An outdoor 22 kW car charger receives its supply in five terminal blocks, which stay on the wall when the electronics are exchanged. This is one block. Heights count from the floor of its pocket, lengths from the end where the core enters.

- **Supply core:** 1.5 to 16 mm² copper, stripped 12 mm. It comes in level, centred 6.5 mm high.
- **Clamping screw:** M8 x 12 set screw, driven from above at 5 Nm. Its axis is 6.5 mm from the entry end. It must also hold the thinnest core.
- **Spring contact:** sits on the far end, centred 8.5 mm high. Its base is 0.8 mm thick and 14 mm high. An M3 x 6 screw with a 0.45 mm washer holds it, and it must not turn.
- **Room:** 12.3 mm wide, 22.7 mm long, 18.2 mm high. Over the clamping screw, a 9.2 mm bore in the shroud lets it rise to 21.5 mm, to open for a thick core.
- **Duty:** 32 A for hours, -30 to +40 °C outside, in a vented space that can get damp.
- **Quantity:** 500,000 a year.

One block has to clamp anything from a thin wire to a 16 mm² core and pass 32 A on to a spring contact. I mill it from sawn brass bar, which conducts well and taps cleanly, and tin it against damp.

The cage is 8.6 x 7 mm and 12.5 mm deep, for the 12 mm strip. It leaves only 0.3 mm on each side of the M8 screw, so a 1.5 mm² core cannot slip past. The floor is flat, and the screw closes to within 0.2 mm of it.

The roof is 8 mm thick. With the screw right down, 5 mm of thread still holds, which is four turns.

At 5 Nm the screw presses with about 5 / (0.2 x 0.008) = 3.1 kN. The two 1.7 mm side walls carry that at 3100 / (2 x 1.7 x 12.5) = 73 MPa.

A groove across the far end, 14.1 mm high and 0.8 mm deep, keeps the contact from turning. Its M3 hole ends about 1.2 mm short of the cage.

The model, in build123d:

```python
"""Terminal. For 1.5 to 16 mm2: the screw runs through the roof and closes on the cage's flat floor. A groove keeps the contact from turning."""

from math import radians, tan
from build123d import *

CUT = Mode.SUBTRACT
DRAFT = 0.6
DRILL_POINT = 118
TERMINAL_W = 12
TERMINAL_L = 22
TERMINAL_H = 18
CAGE_W, CAGE_H, CAGE_R, CORE_Z, CORE_DEPTH, CLAMP_AT = 8.6, 7, 1.6, 6.5, 12.5, 6.5
CONTACT_Z = 8.5
CONTACT_TAP = 6.5
CONTACT_DRILL = 7.5
STRIP = 0.8
CONTACT_W = 14


def slope(angle):
    return tan(radians(angle))


def disc(d):
    with BuildSketch() as s:
        Circle(d / 2)
    return s.sketch


def rect(w, h, r=0):
    with BuildSketch() as s:
        RectangleRounded(w, h, r) if r else Rectangle(w, h)
    return s.sketch


def shape(*corners):
    """A polygon, anticlockwise; a third number rounds that corner."""
    with BuildSketch() as s:
        Polygon(*[c[:2] for c in corners], align=None)
        for x, y, r in (c for c in corners if len(c) > 2):
            fillet(s.vertices().sort_by_distance((x, y, 0))[0], r)
    return s.sketch


def pad(sketch, start, end, at=((0, 0),), draft=DRAFT, on=Plane.XY, mode=Mode.ADD):
    """Extrudes the sketch from one height over a plane to another, narrowing by the draft, at each place."""
    solid = extrude(sketch, abs(end - start), dir=(0, 0, 1), taper=draft, mode=Mode.PRIVATE).solid()
    solid = solid if end > start else solid.mirror(Plane.XY)
    add([on.location * Pos(x, y, start) * solid for x, y in at], mode=mode)


def turned(*profile, at=(Location(),), mode=Mode.ADD):
    """Revolves (radius, z) corners about z."""
    solid = revolve(Plane.XZ * shape(*profile), Axis.Z, mode=Mode.PRIVATE)
    add([place * solid for place in at], mode=mode)


def drilled(d, depth, thread=0, tapped=0, at=Location()):
    """A blind hole down from z = 0 with the drill's point, and its thread."""
    mouth = [(d / 2, -tapped), (thread / 2, -tapped), (thread / 2, 0)] if thread else [(d / 2, 0)]
    turned((0, 0), (0, -depth - d / 2 * slope(90 - DRILL_POINT / 2)), (d / 2, -depth), *mouth, at=[at], mode=CUT)


with BuildPart() as p:
    Box(TERMINAL_W, TERMINAL_L, TERMINAL_H, align=(Align.CENTER, Align.MIN, Align.MIN))
    pad(rect(CAGE_W, CAGE_H, CAGE_R), 0, -CORE_DEPTH, [(0, CORE_Z)], 0, Plane.XZ, CUT)
    pad(disc(8), TERMINAL_H, CORE_Z, [(0, CLAMP_AT)], 0, mode=CUT)
    pad(rect(TERMINAL_W, CONTACT_W + 0.1), STRIP - TERMINAL_L, -TERMINAL_L, [(0, CONTACT_Z)], 0, Plane.XZ, CUT)
    drilled(2.5, CONTACT_DRILL, 3, CONTACT_TAP, Pos(0, TERMINAL_L, CONTACT_Z) * Rot(-90, 0, 0))

result = p.part
```
